Behind the curved belly of an information robot, this part carries the hatch through which staff change the printer's paper, 60 a year. The belly is an ABS skin 3.8 mm thick with an opening 172 × 208 mm. The hatch is 170 × 205 mm, and its centre is the height datum. It must close flush with the skin. It swings up on two 4 mm pins, one at each side, on an axis 82.5 mm above the datum and 220 mm in front of the body's middle plane, and its top edge dips inward as it opens. A cam lock with a 13 mm barrel sits 118 mm below the datum. Its flange, held by two 2.9 mm screws 24 mm apart, seats 223 mm in front of the middle plane. No screw may show from outside.

The frame has to follow a doubly curved skin and still hold hinge and lock in line, so it is one sintered piece of PA12. Printing gives the curve for nothing, and one part sets all the positions.

It is a band 5 mm thick, 198 mm wide, bonded to the inside of the skin, so nothing shows. Its inner edge stands 4 mm inside the hatch's outline at the sides and bottom, which makes the ledge the hatch closes on. Near the hinge the ledge is cut away to 173 mm, wider than the hatch, because the top edge dips inward there.

Two lugs beside the hatch grow out of the band with 4.1 mm holes, in which the pins are glued. At the bottom a pad 7 mm thick gives the lock a flat seat, with a 13.4 mm bore and pilot holes for its screws.

The part in CadQuery (millimetres):

```python
"""Hatch frame. Bonded from inside along the sides and bottom of the opening: the hatch's rebate, its hinge lugs and the lock's seat.

Drawn where it sits in the robot: z counts from the floor, so the height datum, the hatch's centre, lies at z = 774.
y = 0 is the body's middle plane, and the front lies toward -y.
"""

import math
import cadquery as cq


def sin(degrees):
    return math.sin(math.radians(degrees))


def cos(degrees):
    return math.cos(math.radians(degrees))


def tan(degrees):
    return math.tan(math.radians(degrees))


def pair(x, *rest):
    """A point and its mirror image across the centre plane."""
    return [(x, *rest), (-x, *rest)]


BODY = [(181, 174, 162, 162, 2.0), (225, 199, 181, 178, 2.25), (280, 225, 198, 192, 2.55), (380, 259, 217, 210, 2.7),
        (500, 279, 230, 222, 2.75), (620, 283, 235, 226, 2.8), (750, 277, 235, 224, 2.95), (880, 265, 229, 214, 3.2),
        (1000, 244, 216, 197, 3.5), (1100, 213, 196, 173, 3.5), (1165, 178, 165, 148, 2.9), (1205, 144, 134, 125, 2.4),
        (1232, 114, 109, 105, 2.15), (1250, 89, 89, 89, 2.0)]
SHELL_WALL = 3.8
SHELL_DRAFT = 3
SEAM = 0.5  # half the gap between front and rear shell
GLUE = 0.2  # bond line under bonded fittings
HATCH = (170, 205, 5)
HATCH_Z = 774
LOCK_Z, LOCK_D = 656, 13
PILOT = {2.9: 2.3, 3.5: 2.7, 4.2: 3.3}  # thread-forming screws in nylon
HINGE_Y = -220
HINGE_Z = HATCH_Z + HATCH[1] / 2 - 20
HINGE_PIN = 4
LOCK_PAD_Y = -223
LOCK_HOLES = 24


def between(rows, z):
    """The sizes at height z, on a smooth curve through the rows."""
    k = max(0, min(sum(r[0] <= z for r in rows) - 1, len(rows) - 2))

    def rate(j, i):
        return (rows[j + 1][i] - rows[j][i]) / (rows[j + 1][0] - rows[j][0])

    def slope(j, i):
        if j in (0, len(rows) - 1):
            near, far = (0, 1) if j == 0 else (j - 1, j - 2)
            return rate(near, i) + (rate(near, i) - rate(far, i)) / 3
        below, above = rows[j][0] - rows[j - 1][0], rows[j + 1][0] - rows[j][0]
        return (rate(j - 1, i) * above + rate(j, i) * below) / (below + above)

    h = rows[k + 1][0] - rows[k][0]
    t = (z - rows[k][0]) / h
    return [(1 + 2 * t) * (1 - t) ** 2 * rows[k][i] + t * (1 - t) ** 2 * h * slope(k, i)
            + t * t * (3 - 2 * t) * rows[k + 1][i] + t * t * (t - 1) * h * slope(k + 1, i) for i in range(1, len(rows[0]))]


def full_ellipse(angle, n):
    """A point on the unit outline of fullness n."""
    r = (abs(cos(angle)) ** n + abs(sin(angle)) ** n) ** (-1 / n)
    return r * cos(angle), r * sin(angle)


def body_surface(z, angle):
    """A point on the front shell's skin."""
    half, front, _, n = between(BODY, z)
    u, v = full_ellipse(angle, n)
    reach = front * v
    return cq.Vector(-(half - tan(SHELL_DRAFT) * reach) * u, -(reach + SEAM), z)


def normal(surface, z, t):
    return (surface(z, t + 0.05) - surface(z, t - 0.05)).cross(surface(z + 0.05, t) - surface(z - 0.05, t)).normalized()


def under(surface, z, t, depth):
    """The point at height z that lies this deep under a surface."""
    foot = z
    for _ in range(4):
        foot = z + depth * normal(surface, foot, t).z
    p = surface(foot, t) - normal(surface, foot, t) * depth
    return cq.Vector(p.x, p.y, z)


def heights(low, high, count):
    """Loft stations, closer together toward both ends."""
    return [low + (high - low) * (0.4 * k / count + 0.3 * (1 - cos(180 * k / count))) for k in range(count + 1)]


def body_arc(z, depth):
    points = [under(body_surface, z, angle, depth) for angle in range(0, 181, 10)]
    for end in (0, -1):
        points[end] = cq.Vector(points[end].x, -SEAM, z)
    return cq.Edge.makeSpline(points, parameters=list(range(len(points))))


def body_half(depth, low, high, count):
    """All that lies deeper than depth under the front shell's skin."""
    sections = []
    for z in heights(low, high, count):
        a = body_arc(z, depth)
        sections.append(cq.Wire.assembleEdges([a, cq.Edge.makeLine(a.endPoint(), a.startPoint())]))
    return cq.Workplane(obj=cq.Solid.makeLoft(sections))


def body_layer(outer, inner, low, high, count):
    """The layer between two depths under the front shell's skin."""
    sections = []
    for z in heights(low, high, count):
        a, b = body_arc(z, outer), body_arc(z, inner)
        sections.append(cq.Wire.assembleEdges([a, cq.Edge.makeLine(a.endPoint(), b.endPoint()),
                                               b, cq.Edge.makeLine(b.startPoint(), a.startPoint())]))
    return cq.Workplane(obj=cq.Solid.makeLoft(sections))


def facing(z, y):
    """A workplane that looks out through the front."""
    return cq.Workplane("XZ", origin=(0, y, z))


def rounded(width, height, radius):
    return cq.Sketch().rect(width, height).vertices().fillet(radius)


BONDED = SHELL_WALL + GLUE


def hinge_lugs(inner, outer, depth):
    """Two lugs on the hatch's axis, each grown into the band in front of it."""
    room = body_half(depth, HINGE_Z - 12, HINGE_Z + 12, 4)
    return [cq.Workplane("YZ", origin=(x, HINGE_Y - 8, HINGE_Z)).slot2D(16 + 10, 10).extrude(outer - inner).intersect(room)
            for x in (inner, -outer)]


half, low, high = HATCH[0] / 2 + 14, LOCK_Z - 16, HINGE_Z + 9
outline = (
    facing((low + high) / 2, -95).placeSketch(rounded(2 * half, high - low, 5)).extrude(150)
    .cut(facing(HATCH_Z + 4, -95).placeSketch(rounded(HATCH[0] - 8, HATCH[1], 4)).extrude(150))
    .cut(facing(HINGE_Z, -95).rect(HATCH[0] + 3, 70).extrude(150))
)
frame = body_layer(BONDED, BONDED + 5, low - 3, high + 3, 6).intersect(outline)
for lug in hinge_lugs(HATCH[0] / 2 + 2, half - 0.5, BONDED + 0.6):
    frame = frame.union(lug)

lock = facing(LOCK_Z, LOCK_PAD_Y)
frame = (
    frame
    .union(lock.placeSketch(rounded(LOCK_HOLES + 14, 20, 4)).extrude(7))
    .cut(facing(LOCK_Z, LOCK_PAD_Y).circle(LOCK_D / 2 + 0.2).extrude(20, both=True))
    .cut(facing(LOCK_Z, LOCK_PAD_Y).pushPoints(pair(LOCK_HOLES / 2, 0)).circle(PILOT[2.9] / 2).extrude(12))
    .cut(cq.Workplane("YZ", origin=(0, HINGE_Y, HINGE_Z)).circle(HINGE_PIN / 2 + 0.05).extrude(HATCH[0], both=True))
)

result = frame
```
